A baby's back cushion is held to the chair by four short straps, two at each of two rails. Something must join each pair of straps to the cushion's rear; this is that piece, and each cushion has two.

- Cushion: 330 mm wide, its rear face curved to a 387 mm radius.
- Straps: 15 mm webbing, centred 171 mm either side of the middle. They lie flat behind the cushion from the rail's centre line to 20 mm toward the cushion's middle.
- Each strap closes with a press stud, 8 mm across and centred 4 mm from the rail's line, toward the cushion's middle. Its head stands forward of the strap.
- The cushion's cover has an upright opening in the middle of its rear, 24 mm wide and 220 mm long. The foam comes out there for washing, so it must not be sewn shut.
- The rail's centre line is the datum for height.
- A hard shell lies directly behind, so bulk will be felt.
- A child may pull the cushion with 150 N, shared by four straps.
- It gets wiped with wet cloths.
- 10,000 a year.

The straps lie just outside the cushion's edge, so they can't be sewn to it directly. One band right across the rear reaches both: at 350 mm across the curve it projects 10 mm past the cushion on each side, and those ends are the tabs for the straps.

Running the band across in one piece also keeps the two tabs at their spacing. It doesn't pass the pull of one strap to the other: when the cushion is pulled forward, both straps pull rearward, and each one's share goes into the cover through the seam on its own side. Each strap brings only 150 / 4, about 38 N, but it loads the seam in peel, most at the end nearest the strap, so that end is back-stitched. The band is sewn at the sides only; its middle stays loose over the cover's opening.

The band is 56 mm high and starts 10 mm from the rail's line. That clears the press studs by 2 mm and overlaps the straps by 10 mm for sewing. It is coated polyester cloth, 1 mm thick, which adds little bulk before the shell. It is cut flat on a steel-rule die, about 363 mm long, with 2 mm corners, and simply takes up the curve when sewn on.

The model, in FreeCAD:

```python
"""Back lining. A band across the cushion's rear, sewn to it at both sides; its ends are the tabs for two straps.
Y = 0 is the band's mid-height, 38 mm from the rail's centre line toward the cushion's middle; Z points to the rear."""

from math import asin, cos, degrees, pi, radians

import FreeCAD as App
import Part
from FreeCAD import Vector

EDGE = 2
BACK_T = 18
DISH_ANGLE, DISH_R, DISH_END_R = 27, 400, 20  # rails, shell and cushion curve round the child
SHELL_W = 350
TAB_L = 56
WALL = 3
CLOTH = 1
DISH, HOLLOW_R = (DISH_R + DISH_END_R) * (1 - cos(radians(DISH_ANGLE))), DISH_R - BACK_T / 2
FAR = 600  # a length that runs clear past a piece


def dish(depth):
    """All that lies before the back's curve, taken so deep behind the rails' front face."""
    cylinder = Part.makeCylinder(HOLLOW_R + depth, FAR, Vector(0, 0, -FAR / 2))
    cylinder.Placement = App.Placement(
        Vector(0, 0, DISH - HOLLOW_R), App.Rotation(Vector(1, 0, 0), 90)
    ).multiply(cylinder.Placement)
    return cylinder


# The band's ends stand square to the curve; seen square to the cloth, their round corners are elliptical
end_angle = asin(SHELL_W / 2 / (HOLLOW_R - WALL))
corner = EDGE / cos(end_angle)
y, z = TAB_L / 2, FAR / 2
upper = Part.Ellipse(Vector(-corner, y - EDGE, z), corner, EDGE)
lower = Part.Ellipse(Vector(-corner, EDGE - y, z), corner, EDGE)
outline = Part.Wire([
    Part.LineSegment(Vector(0, EDGE - y, z), Vector(0, y - EDGE, z)).toShape(),
    Part.ArcOfEllipse(upper, 0, pi / 2).toShape(),
    Part.LineSegment(Vector(-corner, y, z), Vector(-FAR, y, z)).toShape(),
    Part.LineSegment(Vector(-FAR, y, z), Vector(-FAR, -y, z)).toShape(),
    Part.LineSegment(Vector(-FAR, -y, z), Vector(-corner, -y, z)).toShape(),
    Part.ArcOfEllipse(lower, 3 * pi / 2, 2 * pi).toShape(),
])
half = Part.Face(outline).extrude(Vector(0, 0, FAR / 2))
half.Placement = App.Placement(
    Vector(0, 0, DISH - HOLLOW_R), App.Rotation(Vector(0, 1, 0), degrees(end_angle))
)
half = half.common(Part.makeBox(FAR, FAR, 2 * FAR, Vector(0, -FAR / 2, DISH - HOLLOW_R)))
band = half.fuse(half.mirror(Vector(0, 0, 0), Vector(1, 0, 0))).removeSplitter()

lining = band.common(dish(-WALL)).cut(dish(-WALL - CLOTH))

result = lining
Part.show(result)
```
